Design the small gear on the motor of a hand-held dispenser.

- It drives an acetal wheel four times slower, at 10.0 mm centres. The wheel's teeth will be made to suit.
- Motor shaft: 1.5 mm across, with a flat 0.5 mm from its centre. The flat is 4 mm long and ends in a step that sets the gear's place.
- Torque 4 mNm at about 6,000 turns a minute, in both directions.
- The gears run in a gap 5 mm wide between two bearing housings.
- Low backlash, since the motor's turns are counted to measure the dose.
- Fitted by hand, without glue.
- 10,000 a year, at 15 to 40 °C.

The ratio and centres fix the pitch diameters at 4 and 16 mm. On 4 mm I take ten teeth of module 0.4: eight larger ones would be undercut more, and finer ones would be harder to mould truly.

Ten teeth of 20° still lose material at the root, so the profile is shifted out by 0.4 of a module. That nearly removes the undercut and leaves 0.9 mm between the bore and the tooth roots.

The tooth load is 4 mNm / 2 mm = 2 N. Over a width of 3.5 mm that bends the teeth with about 5 MPa, so moulded PA6 is strong enough. It also wears less against acetal than acetal on itself.

The bore is 1.47 mm for a light press on the round of the shaft, and its flat carries the torque. The width of 3.5 mm fits the flat and the gap. Each tooth is thinned by 0.04 mm for running play.

CAD program (OpenSCAD, mm):

```openscad
// Pinion.

$fn = 96;

MODULE = 0.4;
PINION_TEETH = 10;
SHIFT = 0.4;
BACKLASH = 0.08;
GEAR_WIDE = 3.5;
SHAFT_D = 1.5;
SHAFT_FLAT = 0.5;
FLANK_STEPS = 12;

function involute(a) = tan(a) - a * PI / 180;

// Points of the arc from a through b to c.
function arc(a, b, c, steps = FLANK_STEPS) =
    let (
        u = b - a,
        v = c - a,
        centre = a + [v.y * (u * u) - u.y * (v * v), u.x * (v * v) - v.x * (u * u)] / (2 * cross(u, v)),
        r = norm(a - centre),
        from = atan2(a.y - centre.y, a.x - centre.x),
        to = atan2(c.y - centre.y, c.x - centre.x),
        sweep = (to - from + 540) % 360 - 180
    )
    [for (i = [0:steps]) let (t = from + sweep * i / steps) centre + r * [cos(t), sin(t)]];

// Teeth of 20 degrees, the first on +x. Each flank is drawn as one arc, within 0.015 mm of the true involute.
module gear_outline(teeth, shift) {
    pitch = MODULE * teeth / 2;
    pressure = 20;
    base = pitch * cos(pressure);
    root = pitch + MODULE * (shift - 1.25);
    tip = pitch + MODULE * (shift + 0.9);

    function half(r) = 180 / PI * ((PI / 2 + 2 * shift * tan(pressure) - BACKLASH / 2 / MODULE) / teeth
        + involute(pressure) - involute(acos(min(base / r, 1))));
    function at(r, k, side) = let (a = 360 * k / teeth + side * half(r)) r * [cos(a), sin(a)];

    middle = (root + tip) / 2;
    polygon([
        for (k = [0:teeth - 1]) each concat(
            arc(at(root, k, -1), at(middle, k, -1), at(tip, k, -1)),
            arc(at(tip, k, 1), at(middle, k, 1), at(root, k, 1))
        )
    ]);
}

// The motor shaft's D section.
module flatted(d = SHAFT_D) {
    difference() {
        circle(d = d);
        translate([SHAFT_FLAT, -2]) square([2 - SHAFT_FLAT, 4]);
    }
}

linear_extrude(GEAR_WIDE)
    difference() {
        gear_outline(PINION_TEETH, SHIFT);
        flatted(SHAFT_D - 0.03);
    }
```
